- Job: stiffen a robot chassis' outer side wall, and give the chassis lid a seat over the chain bay.
- Datum: vehicle's middle (x across, y along), z from the ground.
- Outer wall: 3 mm mild steel, inner face at x = 197. It rises past the lid's seat, to z = 350, and to 429 between y = ±335. The bay's other wall has its face at x = 130.
- The chassis' end lips stop at y = ±419; their top, and the lid gasket's seat, is at z = 337.
- Five M6 lid screws come from above at x = 185, y = 0, ±120 and ±240. Nobody can hold a nut below.
- At assembly, two sprockets (114 diameter, hub 58 long across the bay) are lowered between the walls, at y = 298 to 412 and the same at the other end.
- Wet, gritty bay; the whole chassis is coated after joining.
- 60 a year, for left and right sides.

The ledge joins a mild steel wall and is coated with it, so I cut it from 3 mm S235 by laser and weld it in. It stays flat: the wall gives it its stiffness, and a fold would only take room from the bay.

Along the middle it is 24 mm wide, which puts the screw line 12 mm from the wall. That width can't run to the ends. It would leave 43 mm between ledge and opposite wall, and the sprocket hubs are 58 long. From y = 270 it therefore narrows at 45 degrees to a 6 mm lip at y = 288. The opening there is 61 mm, and the lip still gives the gasket an edge to sit on.

Five 8 mm holes take the collars of M6 weld nuts underneath. The outline is the same at both ends, so one piece turned round fits the other side.

The model, in build123d:

```python
"""Bay ledge. Stiffens the outer wall, and lets the lid seal the chain bay and tie both walls together."""

from build123d import *

Z = Vector(0, 0, 1)
WELD_HOLE = {6: 8, 8: 10.5, 10: 12.5}  # takes the collar of a DIN 929 weld nut
WALL = 3
SIDE_X = 200
LEDGE = 26
TUB_X = SIDE_X - WALL
TUB_Y = 445
TUB_TOP = 337
BAY_LEDGE = 24
BAY_LIP = 6
BAY_LEDGE_Y = 270
BAY_SCREW_X, BAY_SCREW_YS = TUB_X - BAY_LEDGE / 2, range(-240, 241, 120)


def outline(plane, points, r=0):
    """A polygon, with its corners rounded if r is given; the ledge's stay sharp."""
    with BuildSketch(plane) as face:
        with BuildLine():
            FilletPolyline(*points, radius=r, close=True) if r else Polyline(*points, close=True)
        make_face()
    return face.sketch


half = [(TUB_X, TUB_Y - LEDGE), (TUB_X - BAY_LIP, TUB_Y - LEDGE), (TUB_X - BAY_LIP, BAY_LEDGE_Y + BAY_LEDGE - BAY_LIP), (TUB_X - BAY_LEDGE, BAY_LEDGE_Y)]
with BuildPart() as ledge:
    extrude(outline(Plane.XY.offset(TUB_TOP), half + [(x, -y) for x, y in half[::-1]]), amount=WALL, dir=-Z)
    with Locations(*[(BAY_SCREW_X, y, TUB_TOP) for y in BAY_SCREW_YS]):
        Hole(WELD_HOLE[6] / 2, WALL)

result = ledge.part
```
